Two spot lamps stand on top of a crawler's camera head and work to 60 m under water. This piece holds the light source and keeps it dry.

Datum: where the lamp's axis crosses the axis of its mounting screw.
- Below: a saddle face 15 mm under the lamp's axis, with a 5 mm O-ring round an M5 screw. The screw is hollow, ends 9 mm under the lamp's axis and brings two wires. A 3 mm pin stands 7 mm behind it.
- Ahead: an LED of 1.5 W on a 20 mm board, with a notch 2.2 mm deep at the bottom of its rim for the wires, its back at 6.5 mm, and a reflector 23.8 mm across, reaching to 20.5 mm.
- Then a lens 31 mm across, pressed back by the water on an O-ring of 26 mm bore and 1.5 mm cord.
- A bezel, M33 x 1 inside and 36 mm outside, holds the lens. It must not clamp the glass; its rear end stops at 12.5 mm.
- 300 a year.

Heat and water set the shape. The LED's board is glued to a solid aluminium floor, so its 1.5 W pass into the body and on to the water. The body is turned from 6061 and anodised.

The mouth is bored 24 mm, 14 deep, for the reflector. Its rim has the O-ring's groove, and the lens is pressed on the rim by up to 0.6 N/mm² x 755 mm² = 450 N at 60 m. Behind the M33 thread a 36 mm collar stops the bezel, so tightening it can't load the glass.

A flat is milled 15 mm below the axis for the saddle, with the M5 thread and the pin's hole in it. A 5.5 mm passage runs from the end of that thread to the LED's floor for the wires. The rear is a hexagon 28 across: a spanner there takes the torque when the bezel is screwed on, and spares the pin. The back is bored out, with two blind holes beyond, to save weight.

CAD program (OpenSCAD, mm):

```openscad
// Lamp body. From the hexagon at z = 0 to the mouth; -y is down. The brief's datum lies on the axis at z = 29.5.

$fn = 96;
eps = 0.01;

GROOVE_W = 2;
LEAD = 0.3;  // lead-in chamfers
SLIP = 0.02;
// a window floats this far off its seat on its O-ring, which lies this deep
GLASS_PLAY = 0.15;
GLASS_GROOVE = 1.2;
LAMP_RING = 26;
LAMP_BORE = 24;
LAMP_FRONT = -64;
LAMP_L = 56;
LAMP_D = 33;
BEZEL_D = 36;
BEZEL_L = 14;
LAMP_HEX = 28;
LAMP_FLAT = 15;
LAMP_COLLAR = [LAMP_L - BEZEL_L - 1.5, LAMP_L - BEZEL_L];  // the bezel stops on it, and cannot clamp the glass
LAMP_REAR = LAMP_FRONT + LAMP_L;
LAMP_MOUTH = 50;
LAMP_FLOOR = 36;
LAMP_BOLT_Y = -37.5;
LAMP_PIN_Y = -30.5;
LAMP_WIRE = 7.5;

// A plain hole down from the origin; mouth is the width of a 90 degree countersink.
module hole(d, depth, mouth = 0) {
    translate([0, 0, -depth])
        cylinder(d = d, h = depth + eps);
    if (mouth > d)
        translate([0, 0, -(mouth - d) / 2])
            cylinder(d1 = d, d2 = mouth + 2 * eps, h = (mouth - d) / 2 + eps);
}

// A fitting bore with a lead-in.
module seat(d, depth) {
    hole(d, depth, d + 2 * LEAD);
}

// A blind thread, with the tap drill's hole and point beyond it.
module tapped(d, depth, pitch) {
    core = d - pitch;
    deep = depth + 2 * pitch;
    rotate_extrude()
        polygon([
            [0, eps], [d / 2, eps], [d / 2, -depth], [core / 2, -depth],
            [core / 2, -deep], [0, -deep - 0.3 * core]
        ]);
}

// A turned groove between two diameters, from z upward.
module groove(inner_d, outer_d, z, width) {
    rotate_extrude()
        translate([inner_d / 2, z])
            square([(outer_d - inner_d) / 2, width]);
}

// The lamp's turned body, but for the O-ring's groove in its rim.
module lamp_blank() {
    r = LAMP_D / 2;
    collar_r = BEZEL_D / 2;
    difference() {
        rotate_extrude()
            polygon([
                [16 - LEAD, 0], [16, LEAD],
                [16, 10], [r, 10],
                [r, LAMP_COLLAR[0]],
                [collar_r - LEAD, LAMP_COLLAR[0]], [collar_r, LAMP_COLLAR[0] + LEAD],
                [collar_r, LAMP_COLLAR[1] - LEAD], [collar_r - LEAD, LAMP_COLLAR[1]],
                [15.7, LAMP_COLLAR[1]], [15.7, LAMP_COLLAR[1] + 2],
                // M33 x 1 at the mouth
                [r - LEAD, LAMP_COLLAR[1] + 2], [r, LAMP_COLLAR[1] + 2 + LEAD],
                [r, LAMP_MOUTH - LEAD], [r - LEAD, LAMP_MOUTH],
                [0, LAMP_MOUTH], [0, 19],
                [12, 19], [12, LEAD], [12 + LEAD, 0]
            ]);
        translate([0, 0, LAMP_MOUTH])
            hole(LAMP_BORE, LAMP_MOUTH - LAMP_FLOOR);
    }
}

difference() {
    lamp_blank();

    groove(LAMP_RING, LAMP_RING + 2 * GROOVE_W, LAMP_MOUTH + GLASS_PLAY - GLASS_GROOVE, GLASS_GROOVE);

    // hexagon
    translate([0, 0, 10])
        mirror([0, 0, 1])
            linear_extrude(10 + eps)
                difference() {
                    circle(LAMP_D);
                    circle(LAMP_HEX / 2 / cos(30), $fn = 6);
                }

    // flat, from the hexagon to the collar
    translate([-LAMP_D, -LAMP_FLAT - LAMP_D, 0])
        cube([2 * LAMP_D, LAMP_D, LAMP_COLLAR[0]]);

    translate([0, -LAMP_FLAT, LAMP_REAR - LAMP_BOLT_Y])
        rotate([90, 0, 0])
            tapped(5, 9.5, 0.8);

    translate([0, -LAMP_FLAT, LAMP_REAR - LAMP_PIN_Y])
        rotate([90, 0, 0])
            seat(3 + SLIP, 4.5);

    // from the bolt's tip to a notch of the LED's board
    translate([0, -LAMP_WIRE, LAMP_FLOOR])
        hole(5.5, LAMP_FLOOR - LAMP_REAR + LAMP_BOLT_Y);

    // lightening
    for (x = [-5.3, 5.3])
        translate([x, 4.5, 19])
            rotate([180, 0, 0])
                hole(9, 11.5);
}
```
